The rear cross member of a tracked mower's welded base frame joins the two side rails and closes the frame behind. Measured from the machine's middle, the rails' centre lines lie 384 mm to each side; they are 40 mm square, and their outer faces are 404 mm out. A 30 mm square roof post stands on each rear corner, and an electrics tray rests its rear edge on the member's top, level with the rails. When the machine backs into a post, up to 1,900 N can act at mid length. It lives outdoors in wet grass, and 300 are needed a year.

The member has to meet two 40 mm rails flush on top, below and behind, so I use the same 40 x 40 box section in S235. With 2 mm walls and corners rounded to 3 mm its section modulus is 3,540 mm³. Taken as simply supported over 768 mm, 1,900 N in the middle gives 365 N m and 103 MPa, well under the 235 MPa yield.

Both ends are sawn at 45 degrees. The mitres leave no tube end open behind and give each corner post a continuous top face to stand on. They don't keep water out of the bore, though: it runs on into the rails, whose front ends stand open at the track drives. Those two ends need plastic plugs for 40 x 40 x 2 mm tube, pressed in after coating. The piece is 768 mm long on its centre line and 808 mm over its long face. It needs no holes, so sawing is the only operation before welding and powder coating.

The part in FreeCAD (millimetres):

```python
"""Rear sill, drawn along X from the right rail's centre line, 384 mm from the machine's middle, to the left rail's; Y points to the rear, Z up."""

from math import radians, tan

import FreeCAD as App
import Part
from FreeCAD import Vector


def tand(a):
    return tan(radians(a))


HALF = 404  # over the tubes
RAIL = 40
TUBE_WALL = 2
RAIL_Y = HALF - RAIL / 2


def tube_of(w, h, wall, length, start=0, end=0):
    """What the saw cuts: box section w across and h high, along X, mitred across w."""
    return {"w": w, "h": h, "wall": wall, "r": 1.5 * wall, "length": length, "start": start, "end": end}


def rounded_bar(w, h, r, x, length):
    """Solid bar along X from x, its long edges rounded."""
    bar = Part.makeBox(length, w, h, Vector(x, -w / 2, -h / 2))
    return bar.makeFillet(r, [e for e in bar.Edges if e.BoundBox.XLength > length / 2])


def tube(cut):
    w, h, wall, r = (cut[k] for k in ("w", "h", "wall", "r"))
    length = cut["length"]
    outer = rounded_bar(w, h, r, -w, length + 2 * w)
    inner = rounded_bar(w - 2 * wall, h - 2 * wall, r - wall, -w, length + 2 * w)

    # what the mitres leave, seen from above
    start = w * tand(cut["start"])
    end = w * tand(cut["end"])
    outline = Part.makePolygon([
        Vector(-start, -w, -h),
        Vector(length - end, -w, -h),
        Vector(length + end, w, -h),
        Vector(start, w, -h),
        Vector(-start, -w, -h),
    ])
    between = Part.Face(outline).extrude(Vector(0, 0, 2 * h))
    return outer.cut(inner).common(between)


RAIL_BOX = (RAIL, RAIL, TUBE_WALL)
REAR_SILL = tube_of(*RAIL_BOX, 2 * RAIL_Y, -45, 45)

result = tube(REAR_SILL)
Part.show(result)
```
